Each side of a small walking robot needs a crank that carries a leg round. Distances are along the motor shaft, from the robot's middle.

- The shaft ends at 18.4. It is 5.4 across with two flats 3.6 apart over its last 7.9 mm, and has a 1.9 mm hole in its end.
- The gearbox wall is at 9.4. A frame wall from 11.4 to 14.4 has an 8.6 mm hole that should support the crank.
- The leg, 3 thick with a 4.5 mm bore, has its inner face no nearer than 32. Its pivot circles the shaft at 6 mm radius.
- The figure's arms reach out to 30.25, 12 mm ahead of the shaft axis.
- Loads: 25 N across the pivot, 0.039 N·m when the legs are held.
- A child fits crank and leg with a screwdriver and must not be able to jam the leg.
- 40,000 a year, both sides alike.

Hub, web and pin in one piece, 40,000 times a year, justify a mould. I use ABS, pulled along the shaft axis and parted at the web, with 0.6° of draft on hub and pin.

The hub, 8.5 mm across at the web and 8.2 in the frame wall, reaches in to 10.9, so it runs in the frame wall's hole and stays clear of the gearbox. Its socket takes the shaft's flats, which allow two angles half a turn apart, so the child must point both pins the same way. Only the deepest 3 mm is undrafted and 0.08 mm tight; the rest guides the shaft in. A screw through the socket's floor into the shaft's end keeps the crank on.

The web lies between 24 and 27.5. It sweeps 8.75 mm from the axis, inside the 12 mm to the arms. The pin is 5.5 mm across; 25 N at 6.25 mm gives about 10 MPa at the web.

The leg runs on a 4 mm journal, 3.5 long. The end screw seats on the journal, so it leaves the leg 0.5 mm free however hard it is tightened.

The model, in build123d:

```python
"""Crank."""

import math
from build123d import *

PLY = 3
LEAD_IN = 0.4
TIP_ROOM = 1
PIVOT_SCREW = (2, 8)
OUTPUT_D = 5.4
OUTPUT_FLATS = 3.6
OUTPUT_L = 36.8
THROW = 6
HUB_D, PIN_D = 8.5, 5.5
WEB_ROOT_D = 8
PILOT = 1.6
PILOT_L = PIVOT_SCREW[1] + TIP_ROOM
WEB_IN, WEB_OUT, WEB_R, RIM = 24, 27.5, 2.4, 0.8
PARTING = WEB_OUT - RIM
SHOULDER = 32
SOCKET_L, SOCKET_FLOOR, SOCKET_HOLE, COUNTERBORE = 7.5, 1.5, 2.4, 5
SOCKET_GRIP, GRIP_L = 0.08, 3  # a push fit on the shaft, with no draft over this length
HUB_IN = OUTPUT_L / 2 - SOCKET_L
JOURNAL_D = 4
END_PLAY = 0.5
JOURNAL_L = PLY + END_PLAY
DRAFT, WEB_DRAFT = 0.6, 3
UP = (Align.CENTER, Align.CENTER, Align.MIN)
DOWN = (Align.CENTER, Align.CENTER, Align.MAX)


def flatted(d, flats):
    """A circle with two flats that face along X."""
    with BuildSketch() as shape:
        Circle(d / 2)
        Rectangle(flats, d + 1, mode=Mode.INTERSECT)
    return shape.sketch


# z is the distance from the robot's middle, and the pin lies toward +X
lean = math.tan(math.radians(DRAFT))
seat = OUTPUT_L / 2 + SOCKET_FLOOR
flank = math.degrees(math.acos((WEB_ROOT_D - PIN_D) / 2 / THROW))
with BuildPart() as crank:
    with BuildSketch(Plane.XY.offset(PARTING)) as web:
        with BuildLine():
            root = CenterArc((0, 0), WEB_ROOT_D / 2, flank, 360 - 2 * flank)
            eye = CenterArc((THROW, 0), PIN_D / 2, -flank, 2 * flank)
            Line(root @ 1, eye @ 0)
            Line(eye @ 1, root @ 0)
        make_face()
    extrude(amount=PARTING - WEB_IN, dir=(0, 0, -1), taper=WEB_DRAFT)
    fillet(crank.edges().group_by(Axis.Z)[0], WEB_R)
    extrude(web.sketch, amount=RIM, taper=WEB_DRAFT)
    with BuildSketch(Plane.XZ) as hub:
        Polygon((0, HUB_IN), (HUB_D / 2 - lean * (PARTING - HUB_IN), HUB_IN), (HUB_D / 2, PARTING), (HUB_D / 2 - lean * RIM, WEB_OUT), (0, WEB_OUT), align=None)
        chamfer(hub.vertices().group_by(Axis.Y)[0].sort_by(Axis.X)[-1], LEAD_IN)
        fillet(hub.vertices().group_by(Axis.Y)[-1].sort_by(Axis.X)[-1], RIM - 0.2)
    revolve(axis=Axis.Z)
    with Locations((THROW, 0, PARTING)):
        Cone(PIN_D / 2, PIN_D / 2 - lean * (SHOULDER - PARTING), SHOULDER - PARTING, align=UP)
    with Locations((THROW, 0, SHOULDER)):  # the leg runs on this journal
        Cone(JOURNAL_D / 2, JOURNAL_D / 2 - lean * JOURNAL_L, JOURNAL_L, align=UP)
    chamfer(crank.edges().group_by(Axis.Z)[-1], 0.3)
    with Locations((THROW, 0, SHOULDER + JOURNAL_L)):
        Cone(PILOT / 2 - lean * PILOT_L, PILOT / 2, PILOT_L, align=DOWN, mode=Mode.SUBTRACT)
    with BuildSketch(Plane.XY.offset(OUTPUT_L / 2 - GRIP_L)) as socket:  # for the TT motor's 5.4 x 3.6 double-flat shaft
        add(flatted(OUTPUT_D - SOCKET_GRIP, OUTPUT_FLATS - SOCKET_GRIP))
    extrude(amount=GRIP_L, mode=Mode.SUBTRACT)
    extrude(socket.sketch, amount=SOCKET_L - GRIP_L, dir=(0, 0, -1), taper=-DRAFT, mode=Mode.SUBTRACT)
    chamfer(crank.faces().sort_by(Axis.Z)[0].inner_wires()[0].edges(), 0.3)
    with Locations((0, 0, seat)):  # for the screw in the shaft's end
        Cone(COUNTERBORE / 2 - lean * (WEB_OUT - seat), COUNTERBORE / 2, WEB_OUT - seat, align=UP, mode=Mode.SUBTRACT)
        Cylinder(SOCKET_HOLE / 2, SOCKET_FLOOR, align=DOWN, mode=Mode.SUBTRACT)

result = crank.part
```
